- Front half of a toy's right upper arm, between a lifting shoulder and a bending elbow.
- Datum: the lift axis, which runs fore and aft, at the parting with the back half. Screws of 2.6 mm come from behind, on this axis and 29 mm below it.
- Shoulder: an eye with a 9 mm bore, its front face 9 mm ahead, on a tongue 13 mm high that comes from inboard. The arm must stop at 8° and 50° of lift.
- An O-ring, 10.6 × 1.8 mm, lies on the eye's face and must be squeezed by a quarter.
- Elbow axis: sideways, 56 mm below. Forearm posts of about 8.5 mm enter from both sides; its barrels, 11.5 mm in radius, begin 6.15 mm from the middle.
- On the inboard side the forearm has two stop lugs, 3 mm wide, reaching 8 mm from the axis. Range 0° to 90°.
- On the outboard side a second O-ring of the same size lies round the forearm's post, against a seat in the forearm 7.63 mm from the middle. It too must be squeezed by a quarter.
- Cap: 31 mm, with a 6.6 mm peg, on the lift axis.
- Load: 1.25 N m at the elbow.
- The toolroom makes no sliding cores.
- 100,000 a year.

The part must hold two crossed pivots, yet come from a mould that only opens fore and aft. So the lift pivot is a post along the pull, and the elbow a half bore across the parting. It is an ABS shell with 2 mm walls.

The post, 8.4 mm at its tip, runs in the shoulder's eye. Round it a tube stops 1.35 mm short of the eye's face. That squeezes the 1.8 mm ring by a quarter as the screw draws the halves together, so nobody sets the friction. A small lip keeps the ring centred.

The notch for the tongue has its two edges at 8° and 50°, which makes them the stops.

Below, a knuckle about 12 mm wide lies between the forearm's barrels, with an 8.8 mm half bore. A recess beside it gives the lugs their 90°. The outboard cheek has no recess, as the elbow's ring bears on it: there it lies 6.28 mm from the middle, which leaves the ring 1.35 mm. The two lugs share 1.25 N m at a mean radius of about 6 mm, some 100 N each. The knuckle's cheeks go on into the shell as ribs, which spread that load.

The part in CadQuery (millimetres):

```python
"""Right upper arm front."""

import math
import cadquery as cq

UPPER_ARM = 56
LIFT_LEAST = 8
LIFT_MOST = 50
WALL = 2
DRAFT, PIN_DRAFT, CORE_DRAFT = 1, 0.7, 0.55
BOND = 0.08  # bond line
RIB, LEAD_IN = 1.3, 0.4
COVE = 0.9  # inside corners between walls
SCREW_L = 8
PILOT_D = 2.1
PILOT_MOST = 22
BOSS_D = 5.4
BOSS_TIP = 1
POST_D = 8.4
WELL_D = 5.6
PIVOT_BORE = 9  # runs on a post
CAP_PEG_D, CAP_PEG_L = 6.6, 3.5
RING_CORD, RING_GAP = 1.8, 1.35
JOINT_RING = 10.6
RING_SEAT = (11, 16.4)  # bore and outside of the tube that bears on a ring
ROUND = [(-1, 0), (-0.99, 0.28), (-0.78, 0.78), (-0.28, 1), (0.28, 1), (0.78, 0.78), (0.99, 0.28), (1, 0)]
TONGUE_HALF = 6.5
EYE_HALF = 9
UPPER_ROWS = [(-50, -13, 13, -6, 6), (-44, -15, 15, -11.4, 11.4), (-40, -16.5, 16.5, -14.6, 14.6), (-30, -19.3, 19.3, -18, 18), (-14, -21.5, 21.5, -19.5, 19.5), (0, -21.5, 21.5, -19.5, 19.5),
              (9, -19.5, 19.5, -17.8, 17.8), (16, -14.4, 14.4, -13.2, 13.2), (20, -8, 8, -7.4, 7.4), (21.3, -3.6, 3.6, -3.4, 3.4)]
SHOULDER_CAP_D, SHOULDER_CAP_Y, UPPER_SCREW = 31, 17.3, (0, -29)
ELBOW_R = 11.5
KNUCKLE_X = 6
ELBOW_LUG, KNUCKLE_RIB = (1.5, 8.2), 22  # half width and reach of the stop lugs; reach of the ribs


def slope(angle):
    return math.tan(math.radians(angle))


def spin(point, angle):
    c, s = math.cos(math.radians(angle)), math.sin(math.radians(angle))
    return c * point[0] - s * point[1], s * point[0] + c * point[1]


def rect(x0, x1, z0, z1):
    return [(x0, z0), (x1, z0), (x1, z1), (x0, z1)]


def around(at, half_x, half_z):
    return rect(at[0] - half_x, at[0] + half_x, at[1] - half_z, at[1] + half_z)


def smooth(rows, count):
    """Rows at even steps, on curves that pass through the given ones and never overshoot them."""
    steps = [math.hypot(b[0] - a[0], max(abs(v - u) for u, v in zip(a[1:], b[1:]))) for a, b in zip(rows, rows[1:])]
    rates = [[(v - u) / h for u, v in zip(a, b)] for a, b, h in zip(rows, rows[1:], steps)]
    leans = [rates[0], *([2 * p * q / (p + q) if p * q > 0 else 0 for p, q in zip(a, b)] for a, b in zip(rates, rates[1:])), rates[-1]]
    run, out = [0], []
    for step in steps:
        run.append(run[-1] + step)
    for i in range(count):
        s = i * run[-1] / (count - 1)
        k = min(sum(1 for r in run if r <= s), len(steps)) - 1
        t, h = (s - run[k]) / steps[k], steps[k]
        out.append([(1 + 2 * t) * (1 - t) ** 2 * a + t * (1 - t) ** 2 * h * p + t * t * (3 - 2 * t) * b + t * t * (t - 1) * h * q
                    for a, b, p, q in zip(rows[k], rows[k + 1], leans[k], leans[k + 1])])
    return out


def shrunk(rows, inset):
    """The rows of a body that lies inset inside theirs on all sides."""
    moved, ways = [], (-1, 1, 1)
    for k, row in enumerate(rows):
        before, after = rows[max(k - 1, 0)], rows[min(k + 1, len(rows) - 1)]
        grow = [way * (v - u) / (after[0] - before[0]) for way, u, v in zip(ways, before[1:], after[1:])]
        mean = sum(grow) / 3
        shift = inset * mean / math.hypot(1, mean)
        moved.append([row[0] + shift, *(v + way * (g * shift - inset * math.hypot(1, g)) for v, way, g in zip(row[1:], ways, grow))])
    ends, caps = (rows[0][0] + inset, rows[-1][0] - inset), []
    for t in ends:
        k = min(max(sum(1 for r in moved if r[0] <= t), 1), len(moved) - 1)
        a, b = moved[k - 1], moved[k]
        caps.append([u + (v - u) * (t - a[0]) / (b[0] - a[0]) for u, v in zip(a, b)])
    return [caps[0], *(r for r in moved[1:-1] if ends[0] + 0.3 < r[0] < ends[1] - 0.3), caps[1]]


def section_curve(poles):
    """The even cubic spline with these eight poles, drawn through its knots."""
    a, b, c, d, e, f, g, h = poles
    knots = [
        a,
        b * (1 / 4) + c * (7 / 12) + d * (1 / 6),
        (c + d * 4 + e) * (1 / 6),
        (d + e * 4 + f) * (1 / 6),
        e * (1 / 6) + f * (7 / 12) + g * (1 / 4),
        h,
    ]
    return cq.Edge.makeSpline(knots, tangents=[(b - a) * 3, (h - g) * 3], parameters=[0.0, 1.0, 2.0, 3.0, 4.0, 5.0], scale=False)


def form(rows, shape, inset=0.0, past=1.0, count=16):
    """The front half of a sculpted body, lofted through rows (place, from, to, depth on the minus side, depth on the plus side).
    It reaches a little past the parting, and its ends lean by the draft."""
    rows = smooth([(*r[:3], abs(r[3])) for r in rows], 40)
    if inset:
        rows = shrunk(rows, inset)
    sections = []
    for t, a0, a1, depth in smooth(rows, count):
        poles = [cq.Vector((a0 + a1) / 2 + a * (a1 - a0) / 2, b * depth) for a, b in shape]
        for end, near in ((0, 1), (-1, -2)):
            poles[end] = poles[end] + (poles[end] - poles[near]) * ((past + abs(inset) / 4) / poles[near].y)
        lean = slope(DRAFT) * (1 - 2 * (t - rows[0][0]) / (rows[-1][0] - rows[0][0]))
        points = [cq.Vector(p.x, -p.y, t + lean * p.y) for p in poles]
        sections.append(cq.Wire.assembleEdges([section_curve(points), cq.Edge.makeLine(points[-1], points[0])]))
    return cq.Workplane(obj=cq.Solid.makeLoft(sections))


def outline(corners, y, grow=0.0):
    """A closed outline through corners (x, z) at y, moved outward by grow."""
    points = [cq.Vector(*c) for c in corners]
    turning = math.copysign(1, sum(a.cross(b).z for a, b in zip(points, points[1:] + points[:1])))
    tips = []
    for k, point in enumerate(points):
        u, v = (point - points[k - 1]).normalized(), (points[(k + 1) % len(points)] - point).normalized()
        tip = point + cq.Vector(u.y + v.y, -u.x - v.x) * (turning * grow / (1 + u.dot(v)))
        tips.append(cq.Vector(tip.x, y, tip.y))
    return cq.Wire.makePolygon(tips, close=True)


def prism(corners, start, end, draft=DRAFT, grow=0.0):
    """An outline in x and z, extruded along y; it narrows on its way by the draft."""
    narrow = abs(end - start) * slope(draft)
    return cq.Workplane(obj=cq.Solid.makeLoft([outline(corners, start, grow), outline(corners, end, grow - narrow)], True))


def turned(profile, plane, closed=True):
    """A profile of (radius, height) revolved about the plane's normal; closed to the axis, or else a ring."""
    points = [(0, profile[0][1])] * (closed and profile[0][0] > 0) + list(profile) + [(0, profile[-1][1])] * (closed and profile[-1][0] > 0)
    upright = cq.Plane(plane.origin, plane.xDir, plane.yDir * -1)
    return cq.Workplane(upright).polyline(points).close().revolve(360, (0, 0, 0), (0, 1, 0))


def peg(d, start, end, plane, draft=PIN_DRAFT):
    """A round of diameter d at start that narrows toward end by the draft."""
    return turned([(d / 2, start), (d / 2 - abs(end - start) * slope(draft), end)], plane)


def tap_hole(start, end, plane):
    """A hole from start to end, with a lead-in at its mouth."""
    r = PILOT_D / 2
    return turned([(r + LEAD_IN + 0.1, start - 0.1), (r, start + LEAD_IN), (r - (end - start) * slope(CORE_DRAFT), end)], plane)


def cap_seat(plane, face):
    """For a cap's peg."""
    r = CAP_PEG_D / 2 + BOND
    return turned([(r + LEAD_IN, face + 0.1), (r, face - LEAD_IN), (r - 0.05, face - CAP_PEG_L - 0.5)], plane)


def ring_seat(plane, start, lip=0.7):
    """The tube round a pivot that bears on a friction ring, which its lip keeps in the middle."""
    inner, outer, lean = RING_SEAT[0] / 2, RING_SEAT[1] / 2, 25 * slope(PIN_DRAFT)
    rim = [(JOINT_RING / 2 + RING_CORD + 0.05, start), (JOINT_RING / 2 + RING_CORD + 0.1, start - lip)]
    return turned([(inner, start), *rim, (outer, start - lip), (outer + lean, start + 25), (inner - lean, start + 25)], plane, closed=False)


def elbow_axis(side=1):
    return cq.Plane((0, 0, -UPPER_ARM), (0, 0, -1), (side, 0, 0))


def ribbed(room):
    """The knuckle's cheeks go on as ribs, and a third runs between them to the screw."""
    left = room.cut(prism(rect(-RIB / 2, RIB / 2, -UPPER_ARM - ELBOW_R, UPPER_SCREW[1] - WALL), 1, -30, -CORE_DRAFT))
    for s in (1, -1):
        left = left.cut(prism(around((s * (KNUCKLE_X - 1.3), -UPPER_ARM), WALL / 2, KNUCKLE_RIB), 3, -30, -PIN_DRAFT))
    return left.edges().filter(lambda e: e.positionAt(0.5).y < -5 and e.BoundingBox().zlen > 5).fillet(COVE)


pivot = cq.Plane((0, 0, 0), (1, 0, 0), (0, -1, 0))
screw = cq.Plane((UPPER_SCREW[0], 0, UPPER_SCREW[1]), (1, 0, 0), (0, -1, 0))
elbow = elbow_axis()


def upper_body(inset=0.0):
    r, face = SHOULDER_CAP_D / 2 - inset, SHOULDER_CAP_Y - inset
    crown, clear = KNUCKLE_X + ELBOW_R * slope(3), ELBOW_R + 0.3
    body = form(UPPER_ROWS, ROUND, inset, count=22)
    knuckle = peg(2 * (ELBOW_R - inset), 1.2 * inset - crown - 1, crown + 1 - 1.2 * inset, elbow, 0)
    barrel = turned([(r + 2.5, 6), (r + 0.2, face)], pivot)
    if inset:
        body = ribbed(body).union(ribbed(knuckle))
        barrel = barrel.faces("<Y").edges().fillet(COVE)
    else:  # room for the forearm's barrels
        body = body.union(knuckle)
        for s in (1, -1):
            ramp = [(KNUCKLE_X - 0.5, 0), (KNUCKLE_X - 0.5, 8.4 - UPPER_ARM), (KNUCKLE_X + 1, 5 - UPPER_ARM), (10, 5 - UPPER_ARM), (10, 0)]
            relief = prism([(s * x, z) for x, z in ramp][::s], 3, -30, PIN_DRAFT)
            cheek = turned([(ELBOW_R + 1, 0), (ELBOW_R + 1, KNUCKLE_X - slope(3)), (0, crown)], elbow_axis(s)).cut(relief)
            body = body.cut(peg(2 * clear, 1, 25, elbow_axis(s), 0).cut(cheek))
    return body.union(barrel).cut(peg(SHOULDER_CAP_D + 0.3 + 2 * inset, face, 30, pivot, -20))


# A half shell: the skin less its room, in which posts and ribs stand, cut off at the parting.
skin, room = upper_body(), upper_body(WALL)
beyond = cq.Workplane("XY").box(600, 90, 600, centered=(True, False, True))
post = peg(POST_D, 0, 70, pivot, -PIN_DRAFT)
boss = peg(BOSS_D, -BOSS_TIP, 70, screw, -PIN_DRAFT)
space = room.cut(post).cut(boss).cut(ring_seat(pivot, EYE_HALF + RING_GAP))
half = skin.cut(space).cut(beyond).union(boss.intersect(beyond))


def at_ring_root(edge):
    """Whether the ring's tube meets the outer wall along this edge."""
    return all(p.y < -EYE_HALF - 3 and -0.01 < math.hypot(p.x, p.z) - RING_SEAT[1] / 2 < 0.5 for p in edge.positions([0, 0.3, 0.7, 1]))


half = half.edges().filter(at_ring_root).fillet(COVE)

# The notch's two edges stop the lift; two opposite sectors beside the elbow's bore stop the elbow.
low, high = ([spin((-x, way * TONGUE_HALF), -lift) for x in (8, 35)] for way, lift in ((-1, LIFT_LEAST), (1, LIFT_MOST)))
notch = prism([low[0], low[1], (-40, 30), high[1], high[0]], 1, -EYE_HALF - 0.1, DRAFT, slope(DRAFT))
half = half.cut(notch.cut(peg(RING_SEAT[1] + 2, -2, 20, pivot, 0)))
half = half.cut(peg(PIVOT_BORE - 0.2, -10, 10, elbow, 0))
lug, far = ELBOW_LUG
for s in (1, -1):
    middle = s * (lug - 15) / 2
    quarter = cq.Workplane("XY").box(20, 15 + lug, 15 + lug).translate((0, middle, middle - UPPER_ARM))
    half = half.cut(peg(2 * far + 0.6, -KNUCKLE_X - 1, -2, elbow, 0).intersect(quarter))

half = half.union(peg(BOSS_D, 0, -BOSS_TIP, pivot))
half = half.cut(tap_hole(-BOSS_TIP, SCREW_L, pivot))

# Cores a boss down to the wall that it stands on.
line = cq.Edge.makeLine(cq.Vector(UPPER_SCREW[0], 0, UPPER_SCREW[1]), cq.Vector(UPPER_SCREW[0], -40, UPPER_SCREW[1]))
reach = max(-v.Center().y for v in line.intersect(room.val()).Vertices())
half = half.cut(tap_hole(-BOSS_TIP, min(reach - 0.3, PILOT_MOST - BOSS_TIP), screw))

# A cap's seat that goes on as a core, to near the end of the screw's hole from the other side.
half = half.cut(cap_seat(pivot, SHOULDER_CAP_Y))
half = half.cut(peg(WELL_D, SHOULDER_CAP_Y - CAP_PEG_L - 0.4, SCREW_L + 1.5, pivot, DRAFT))

result = half.mirror("YZ")
```
